The lift-off battery hatch of a survey drone is held by a screw at its front and by two hooks at its rear edge. Design the hook.

Datum: y = 0 on the hook's fixing line, y toward the rear, z = 0 on the hatch's outside.

- The hatch skin is 1.1 mm thick and ends at y = 15. It is arched across: its inside lies 0.2 to 0.3 mm lower at x = ±9.5 than at x = 0. It offers two 2.5 mm holes at x = ±5.5, y = 0.
- The pod's fixed ledge starts at y = 8 and runs on rearward past the seam. Its underside is at z = -3.9 at x = 0, and is arched too: at x = ±9.5 it lies about 0.2 mm lower.
- Soft foam sealing tape, 2 mm thick when free, lies on the ledge from y = 10 to y = 13. With the hatch flush it has 1.5 mm of room.
- The hook must hold the hatch down against 5 N of suction.
- With the front screw undone, the hatch must tip up at least 15 degrees about the seam and then draw forward, without tools.
- Outdoors, 0 to 40 °C.
- 300 a year.

A straight finger 0.4 mm under the ledge would jam within about 3 degrees, because everything ahead of the seam rises. So I crank it. A post 8 mm long drops to z = -7.7, the lip passes the ledge's inner edge with 3.8 mm of room, then climbs to z = -4.3 for its last 0.5 mm. That tip lies just behind the seam, close to the pivot, and stays clear up to 20 degrees. With the hatch flush it leaves 0.4 mm below the ledge in the middle, and 0.2 mm at the hook's sides, where the ledge lies lower.

The sides bear first, so foam and suction can lift the rear edge by 0.2 mm. The tape then has 1.7 mm of room, and is still squeezed by 0.3 mm. A tip at z = -4.5 would let the edge lift by 0.4 mm and leave only 0.1 mm of squeeze, and a sintered hook may be out by more than that. One that is out by 0.3 mm could still use up the squeeze, so the first ones must be tried on a hatch with its tape.

The cranked profile is constant over a 19 mm width. Sintered PA12 makes it without a tool at 300 a year, and takes tapping screws directly in two 1.8 mm pilot holes.

The lip is 2.5 mm thick where it leaves the post. There 5 N at 12 mm gives 60 N mm, or about 3 MPa, which nylon carries easily.

CAD program (FreeCAD, mm):

```python
"""Hatch tongue. Screwed under the front hatch. Its lip is cranked, and bears on the rim only just behind the seam, so the hatch swings up 20 degrees. z = 0 is the hatch's outside."""

import FreeCAD as App
import Part
from FreeCAD import Vector

SKIN = 1.1
BOND = 0.05  # glue line
LINING = SKIN + 2 * BOND  # how far ribs and frames stay under the outside
SMALL_PILOT = 1.8
FRONT_HATCH_END_Y = -126
RIM_T = 1.3
GUTTER = 1.4
TONGUE_Y = -141
TONGUE_PITCH = 11
TONGUE_TOP = 1.42  # under the outside of the hatch

below, seam = LINING + GUTTER + RIM_T + 0.4, FRONT_HATCH_END_Y - TONGUE_Y  # the rim's arch leaves 0.2 at the sides, which keeps the seal squeezed
crank = below + 3.4
half_width = TONGUE_PITCH / 2 + 4

profile = [(-4, -crank), (1, -crank - 2.5), (8.5, -crank - 2.5), (seam + 1, -below - 2), (seam + 1, -below), (seam + 0.5, -below), (8, -crank), (4, -crank),
           (4, -TONGUE_TOP), (-4, -TONGUE_TOP)]
points = [Vector(-half_width, y, z) for y, z in profile]
tongue = Part.Face(Part.makePolygon(points + points[:1])).extrude(Vector(2 * half_width, 0, 0))

for x in (-TONGUE_PITCH / 2, TONGUE_PITCH / 2):
    tongue = tongue.cut(Part.makeCylinder(SMALL_PILOT / 2, crank + 5, Vector(x, 0, -crank - 4)))

result = tongue
Part.show(result)
```
